A pool robot throws its pumped water straight up out of a tower. This part closes the tower's top round the outlet. Datum: pump axis at the tower's top face, y rearward, mm.
- Tower top: flat front at y -67, about 195 wide, rounded back to y 70. The front leans back 1 in 3, and a removable hood stands 0.3 ahead of it, so the part must continue that plane.
- Outlet bore in the tower: 78.3.
- Screw holes of 3.9 in the tower's roof, reached from below: (±74, -40), (±52, 36).
- Two slots in the tower's front edge, 6.3 x 3.9 and 2.7 deep, at (±91, -67).
- The impeller's top is 36 below the datum. Fingers must not reach it.
- Up to 20 m³/h flows out; trapped air must escape under water.
- Height above the tower: 68 at most.
- Sun, chlorine; 20,000 a year.

Sun and chlorine point to ASA, moulded with a 2.6 mm wall. The domed body is 33 mm high, and its front continues the tower's leaning plane, so the hood can pass.

A tube continues the outlet up to the guard, where its bore is 77.5 mm. The guard is four rings, 2.2 mm wide and 8.5 mm apart, on twelve spokes of 1.8 mm. The gaps are 6.3 mm between rings, 7.2 mm at the edge and 7.8 mm across the middle, and the guard stands 62 mm above the impeller, so a finger stays well away. About two thirds of the bore remains open for the jet.

The space round the tube would hold air, so a 6 mm slot on each side of the tube lets most of it out into the outlet. The slots end 5 mm below the ceiling, though, so alone they would keep about 35 cm³ of air in, which the brief doesn't allow. A 6 mm hole through the roof at (0, -49), ahead of the tube, lets it out. Surface tension lets a bubble through it at about 3 mm of head, and the air has 8 mm, counted to the roof's top; a 3 mm hole would need 9 mm. The roof's thickness gives 2.6 mm of head to the last, so no more than a film of about 0.4 mm stays under the ceiling. Four hollow posts take 3.5 mm tapping screws from below, which leaves the top free of heads. Two tabs in the tower's slots keep the front corners in line; the gate is on one of them, where its mark is hidden.

The model, in build123d:

```python
"""Tower cap. The brief's datum lies at y 102, z 232 here."""

import math
from functools import cache
from build123d import *

ADD, CUT = Mode.ADD, Mode.SUBTRACT
SIDES = (-1, 1)
COVE = 2
DRAFT = 1
DEEP_DRAFT = 0.55
PILOT = {2.9: 2.4, 3.5: 2.9, 4.2: 3.5}  # core holes for ISO 7049 tapping screws
AXLE_Z = 90
DECK_R = 76
DECK_Z = AXLE_Z + DECK_R
FACE_Y, FACE_LEAN = 13, 1 / 3  # the y of the tower's front at the height DECK_Z, and its lean
TOWER_Z, TOP_Z = 232, 265
GUARD_Z, GUARD_RINGS = 258, (5, 13.5, 22, 30.5)
CAP_TAB_X, CAP_TAB = 91, (6, 1.6, 2.6)
CAP_SCREWS = [(s * x, y, TOWER_Z) for s in SIDES for x, y in ((74, 62), (52, 138))]
CAP_ROWS = [(TOWER_Z, 100, 90, 172, 62), (244, 94, 85, 167, 59), (256, 87, 79, 160, 55), (262, 79, 71, 153, 50), (264.2, 66, 61, 148, 42), (TOP_Z, 52, 50, 145, 34)]
PUMP_Y = 102
DUCT_D = 78


def lean(height, angle=DRAFT):
    return abs(height) * math.tan(math.radians(angle))


def raised(points, by):
    return [(x, y, z + by) for x, y, z in points]


def level(points, z):
    return [(p[0], p[1], z) for p in points]


def boss(at, d, h, draft=DRAFT, mode=ADD):
    """Round, d at its root and drawn in by the draft; a negative h grows downward."""
    how = dict(align=(Align.CENTER, Align.CENTER, Align.MIN), rotation=(0 if h > 0 else 180, 0, 0), mode=mode)
    with Locations(*at):
        if draft:
            Cone(d / 2, d / 2 - lean(h, draft), abs(h), **how)
        else:
            Cylinder(d / 2, abs(h), **how)


def bore(at, d, h, draft=0):
    boss(at, d, h, draft, CUT)


def post(at, d, hole, h, draft=DRAFT, mode=ADD):
    """A tube, d at its root and drawn in by the draft; the hole has its size at the thinner end."""
    root, end = (hole / 2 - lean(h, DEEP_DRAFT) * (way * draft > 0) for way in (1, -1))
    tube = revolve(outline([(root, 0), (d / 2, 0), (d / 2 - lean(h, draft), h), (end, h)], Plane.XZ), Axis.Z, mode=Mode.PRIVATE)
    with Locations(*at):
        add(tube, mode=mode)


def pad(at, w, l, h, r=0, draft=DRAFT, mode=ADD):
    """Oblong, w by l at its root with corners r, and drawn in by the draft."""
    with BuildSketch(mode=Mode.PRIVATE) as plan:
        RectangleRounded(w, l, r) if r else Rectangle(w, l)
    block = extrude(plan.sketch, amount=abs(h), taper=draft, mode=Mode.PRIVATE)
    with Locations(*at):
        add(block, rotation=(0 if h > 0 else 180, 0, 0), mode=mode)


def pocket(at, w, l, h, r=0, draft=DRAFT):
    pad(at, w, l, h, r, draft, CUT)


def outline(points, plane=Plane.XY, r=0):
    """A closed polygon as a face that looks along the plane's Z."""
    turn = sum(a[0] * b[1] - a[1] * b[0] for a, b in zip(points, [*points[1:], points[0]]))
    with BuildSketch(plane, mode=Mode.PRIVATE) as plan:
        Polygon(*[p[:2] for p in (points if turn > 0 else points[::-1])], align=None)
        if r:
            fillet(plan.vertices(), r)
    return plan.sketch


def mirrored(half):
    return [*half, *[(-x, *rest) for x, *rest in reversed(half)]]


def curve(controls):
    spans = len(controls) - 3
    return Edge.make_bspline(controls, [0] * 3 + list(range(spans + 1)) + [spans] * 3, 3)


def lofted(rows):
    """A body through U-shaped contours, each given by its control points."""
    return Solid.make_loft([Wire([curve(row), Edge.make_line(row[-1], row[0])]) for row in rows], ruled=len(rows) == 2)


def sculpted(halves, inset, crown=True, steps=0):
    """A smooth body through U-shaped contours, each given by the right half of its control polygon, less inset all over.
    With steps, it is lofted through so many evenly spaced sections."""
    net = [[Vector(p) for p in mirrored(half)] for half in halves]
    rows, last = [], len(net) - 1
    for i, row in enumerate(net):
        rows.append([])
        for j, p in enumerate(row):
            along = (row[min(j + 1, len(row) - 1)] - p).normalized() if j < len(row) - 1 else Vector()
            along += (p - row[j - 1]).normalized() if j else Vector()
            up = (net[i + 1][j] - p).normalized() if i < last else Vector()
            up += (p - net[i - 1][j]).normalized() if i else Vector()
            normal = along.cross(up).normalized()
            normal *= math.copysign(1, normal.dot(Vector(p.X, 0, 0) + Vector(0, 0, 200)) if i == last or abs(normal.Z) > 0.5 else normal.dot(Vector(p.X, p.Y - sum(q.Y for q in row) / len(row), 0)))
            if i == last and crown:
                normal = Vector(0, 0, 1)
            elif i in (0, last):
                normal = Vector(normal.X, normal.Y, 0) / (1 - normal.Z**2)
            rows[-1].append(p - normal * inset)
    if steps:
        ribs = [Edge.make_bspline(rib, [0, 0, *range(last), last - 1, last - 1], 2) for rib in zip(*rows)]
        rows = [[rib @ (k / steps) for rib in ribs] for k in range(steps + 1)]
    elif last > 1:
        blend = lambda a, b, t: [p + (q - p) * t for p, q in zip(a, b)]
        rows = [rows[0], *[blend(a, b, t) for a, b in zip(rows, rows[1:]) for t in (0.25, 0.75)][1:-1], rows[-1]]
    return lofted(rows)


def face_y(z):
    return FACE_Y + (z - DECK_Z) * FACE_LEAN


def face_plane(back=0):
    """The tower's leaning face, looking rearward."""
    return Plane((0, FACE_Y + back, DECK_Z), x_dir=(1, 0, 0), z_dir=(0, 1, -FACE_LEAN))


def tower_contour(z, face, flank, rear, corner):
    flank_y = rear - 10 - corner
    side_x = lambda t: face + (flank - face) * t
    return [(face + 1, -8, z), (side_x(0.3), 0.3 * flank_y + 20, z), (flank + 1, flank_y - 8, z), (flank - 0.12 * corner, flank_y + 0.55 * corner, z),
            (flank - 0.6 * corner, rear - 8 + 0.06 * corner, z), (0.2 * flank, rear + 1, z)]


@cache
def cap_body(inset=0):
    with BuildPart() as body:
        add(sculpted([tower_contour(*row) for row in CAP_ROWS], inset, steps=14))
        split(bisect_by=face_plane(inset), keep=Keep.TOP)
    return body.part


CAP_TABS = [(s * CAP_TAB_X, face_y(TOWER_Z) + CAP_TAB[1] / 2, TOWER_Z) for s in SIDES]
PUMP = [(0, PUMP_Y, 0)]


@cache
def make_cap():
    with BuildPart() as room:
        add(cap_body(2.6))
        boss(level(PUMP, TOWER_Z - 1), DUCT_D + 4, 40, -DEEP_DRAFT, CUT)
        fillet(room.edges(Select.NEW).filter_by_position(Axis.Z, GUARD_Z - 10, TOP_Z), COVE)
        post(raised(CAP_SCREWS, -1), 7.4, PILOT[3.5], 40, -DEEP_DRAFT, CUT)
    with BuildPart() as cap:
        add(cap_body())
        add(room.part, mode=CUT)
        pad(CAP_TABS, *CAP_TAB[:2], -CAP_TAB[2])
        for h in (10, TOWER_Z - GUARD_Z):
            bore(level(PUMP, GUARD_Z), DUCT_D - 0.5, h, -DEEP_DRAFT)
        pocket([(s * (DUCT_D / 2 + 1), PUMP_Y, TOWER_Z) for s in SIDES], 6, 6, GUARD_Z - 1 - TOWER_Z)  # slots let the cap's air out
        bore([(0, PUMP_Y - 49, TOP_Z)], 6, -3)  # and the air above the slots leaves through the roof
        with Locations((0, PUMP_Y, GUARD_Z)):  # the outlet's guard
            for r in GUARD_RINGS:
                add(revolve(outline([(r - 1.1, 0), (r + 1.1, 0), (r + 1, 6), (r - 1, 6)], Plane.XZ), Axis.Z, mode=Mode.PRIVATE))
            pad(ring_of(12, DUCT_D / 4 + 2.5, 0), DUCT_D / 2 - 4.4, 1.8, 5.6)
    return cap.part


def ring_of(count, radius, z, start=0):
    return [Rot(0, 0, start + 360 * k / count) * Pos(radius, 0, z) for k in range(count)]


result = make_cap()
```
